A wheeled tomato picking robot has a thin plastic shell round its base. On each long side, one small piece must tie the shell's top edge to the frame above it.

- Shell: 2 mm thick, inner radius 403 mm, with a 4.5 mm hole for an M4 × 10 button-head screw. Its centre is 6 mm below the frame's underside.
- Frame: 5 mm plate, flat underside, with a countersunk hole for an M4 × 10 screw from above, 19 mm inward from the shell's inner face and in line with the shell's hole.
- Load: a share of the 0.5 kg shell half, which four more screws also hold, and knocks in handling.
- The shell comes off for every service; this piece stays on the frame.
- Damp greenhouse air.
- 20 a year.

Two screws at right angles have to find thread in one small piece, so I make it a solid block, 24 × 16 × 12 mm. Aluminium 6061 needs no coating in damp air and keeps its threads when the shell comes off often.

I laser-cut it from 12 mm plate. The cut then gives the outer end its 403 mm radius at no extra cost, and the shell beds on it without being pulled flat. Only the two threads are left to make.

The shell's screw enters at half height, 6 mm down. It reaches 8 mm into a thread 10 mm deep. The frame's screw reaches 5 mm into a thread 7.5 mm deep. With the upright hole 19 mm from the curved face, the two drillings stay about 4 mm apart. One frame screw is enough, because the shell's screw stops the block from turning.

The part in CadQuery (millimetres):

```python
"""Drum lug. z = 0 is its lower face, and the frame's underside lies on z = 12; the shell's inner face is at x = 0, with x outward."""

import math
import cadquery as cq

PITCH = {2: 0.4, 2.5: 0.45, 3: 0.5, 4: 0.7, 5: 0.8, 6: 1.0}
SIDE_R = 405
DRUM_T = 2
DRUM_LUG = (24, 16)
DRUM_BLOCK, DRUM_BLOCK_HOLES = (26, 40, 12), [(-19, -12), (-19, 12)]


def tapped(d, depth, plane, mouth):
    """A blind thread, and under it the tap drill's run-out and point."""
    core = d - PITCH[d]
    end, point = depth + 3 * PITCH[d], 0.3 * core
    return (
        cq.Workplane(plane, origin=mouth)
        .polyline([
            (0, 0),
            (d / 2, 0),
            (d / 2, -depth),
            (core / 2, -depth),
            (core / 2, -end),
            (0, -end - point),
        ])
        .close()
        .revolve(360, (0, 0), (0, 1))
    )


SIDE_IN = SIDE_R - DRUM_T
LUG_SCREW, LUG_HOLE = (0, 0, DRUM_BLOCK[2] / 2), (DRUM_BLOCK_HOLES[0][0], 0)

(depth, width), t = DRUM_LUG, DRUM_BLOCK[2]
corner = math.sqrt(SIDE_IN**2 - (width / 2) ** 2) - SIDE_IN

result = (
    cq.Workplane("XY")
    .moveTo(-depth, -width / 2)
    .lineTo(corner, -width / 2)
    .threePointArc((0, 0), (corner, width / 2))
    .lineTo(-depth, width / 2)
    .close()
    .extrude(t)
    .cut(tapped(4, 7.5, "XZ", (*LUG_HOLE, t)))
    .cut(tapped(4, 10, "YX", LUG_SCREW))
)
```
